This blade tells a pool robot whether it is moving. Passing water lays it back; when the robot stops at a wall, a counterweight sets it upright.

Measured from the pivot axis and the middle of the hub:
- Hub: 14 mm across, 16.5 mm long, hollow, with a bore of about 9 mm open at its outer end; a slot of 4.2 × 10.2 mm runs right through it, across the axis
- Swing: 43° each way from upright
- Water speed: 0.28 m/s
- Counterweight's torque at 43°: 3.9 mN m toward upright
- The robot's cover rises to 21 mm above the axis, from 12 mm inboard of the hub's middle
- The customer pushes it in by hand; it must not fall out, but can be released
- Sun, chlorine, knocks from ladders
- 50,000 a year

The water has to beat 3.9 mN m, so area far from the axis matters most. The blade is 58 mm wide and reaches 116 mm out, with about 38 cm² centred 71 mm from the axis. At 0.28 m/s the water presses with 40 Pa. Upright that gives 40 × 1.2 × 0.0038 × 0.071 = 13 mN m, and about half at 43°, still enough to hold it back.

It must also be light under water, or it would cancel the counterweight. Polycarbonate is only a fifth heavier than water and takes knocks. In the sun the plain kind turns brittle, so it must be a UV-stabilised grade. The blade is 4 mm thick with bevelled edges.

Near the hub it is a shank about 15 mm wide, out to 33 mm from the axis. Leaning at 43°, it has then risen 24 mm and can widen above the cover.

A flat tang fills the hub's slot. A slit frees a 1.2 mm leg with a 0.6 mm barb, which springs out inside the bore. Pressing the leg back through the hub's open end releases it.

The model, in build123d:

```python
"""Paddle, lying flat. y runs out from the pivot axis; x is 0 at the robot's middle, so the hub's middle is at x = -111.75 and inboard is +x."""

from build123d import *

Z = Vector(0, 0, 1)
SIDES = (1, -1)
DRAFT = 1
PADDLE_T = 4
TANG_T = 4
HUB_D = 14
HUB_FROM = -120
HUB_TO = -103.5
TANG_W = 10


def shape(points, r=0):
    """A flat outline with rounded corners; a third number gives a corner its own radius."""
    clockwise = sum(a[0] * b[1] - b[0] * a[1] for a, b in zip(points, points[1:] + points[:1])) < 0
    face = Face(Wire.make_polygon([p[:2] for p in (points[::-1] if clockwise else points)]))
    for x, y, *own in points:
        if radius := own[0] if own else r:
            face = face.fillet_2d(radius, [face.vertices().sort_by_distance((x, y, 0))[0]])
    return face


def pad(face, start, end, draft=DRAFT, on=Plane.XY):
    """The outline drawn from one height to another, narrowing by the draft on its way."""
    solid = Solid.extrude(face, Z * abs(end - start))
    if draft:
        solid = solid.draft([f for f in solid.faces() if abs(f.normal_at().Z) < 0.5], Plane.XY, draft)
    return (solid if end > start else solid.mirror(Plane.XY)).moved(on.location * Location((0, 0, start)))


def smooth(*runs):
    """An outline of runs: two points give a line, more give a curve."""
    return Face(Wire([Edge.make_line(*run) if len(run) == 2 else Edge.make_spline([Vector(p) for p in run]) for run in runs]))


def paddle_outline(by=0):
    root = HUB_D / 2
    return smooth([(-103.8 - by, root + by), (-103.5 - by, 33)], [(-103.5 - by, 33), (-101.5 - by * 0.9, 39 + by * 0.4), (-96 - by * 0.4, 43 + by * 0.9)],
                  [(-96 - by * 0.4, 43 + by * 0.9), (-71 - by * 0.7, 54 + by * 0.7)],
                  [(-71 - by * 0.7, 54 + by * 0.7), (-65 - by, 66), (-62 - by, 82), (-68 - by * 0.8, 98 - by * 0.6), (-85 - by * 0.4, 110 - by), (-107, 116 - by),
                   (-116.5 + by * 0.7, 113.5 - by * 0.7),
                   (-120 + by, 105), (-116.3 + by, 85), (-116 + by, 60), (-118.5 + by, 32), (-119 + by, root + by)],
                  [(-119 + by, root + by), (-103.8 - by, root + by)])


HUB_MID = (HUB_FROM + HUB_TO) / 2


def bevel(wide, narrow, z0, z1):
    return Solid.make_loft([face.outer_wire().moved(Location((0, 0, z))) for face, z in ((wide, z0), (narrow, z1))], True)


def outer_d(by=0):
    a, b, c = (-106 + by, 51 + by * 1.5), (-78.5 - by * 0.7, 62.5 + by * 0.8), (-110.5 + by * 1.2, 106 - by * 1.3)
    return smooth([a, b], [b, (-72.5 - by, 80), (-76.5 - by * 0.8, 93.5 - by * 0.6), (-90 - by * 0.3, 102 - by), c], [c, (-106.5 + by, 82), a])


def inner_d(by=0):
    a, b, c = (-97 + by, 64 + by * 1.4), (-84.5 - by * 0.7, 68.5 + by * 0.8), (-101 + by * 1.2, 97 - by * 1.4)
    return smooth([a, b], [b, (-80.5 - by, 81), (-85.5 - by * 0.7, 91.5 - by * 0.7), c], [c, (-98.5 + by, 81), a])


half, edge, groove = PADDLE_T / 2, 0.8, 0.9
with BuildPart() as paddle:
    add([pad(paddle_outline(), -edge, edge, 0)] + [bevel(paddle_outline(), paddle_outline(2.6), s * edge, s * half) for s in SIDES])
    add([bevel(outer_d(), outer_d(1.3), s * half, s * groove) for s in SIDES], mode=Mode.SUBTRACT)
    add([bevel(inner_d(), inner_d(1.3), s * groove, s * half) for s in SIDES])
    # the tang's barbed leg snaps into the hub, and is pressed back through the hub's open end
    out, far = HUB_MID - TANG_W / 2, HUB_MID + TANG_W / 2
    leg = [(out + 2.1, 4.8), (out + 2.1, -4.3, 0.4), (out + 1.2, -4.3, 0.4), (out + 1.2, 4), (out - 0.6, 4), (out - 0.6, 3.3), (out, 0.8)]
    tang = shape([(out, HUB_D / 2 + 4), (out, 4.8), *leg, (out, -6.5, 1), (far, -6.5, 1), (far, HUB_D / 2 + 4)])
    add([pad(tang, 0, s * TANG_T / 2, 0.6) for s in SIDES])

result = paddle.part
```
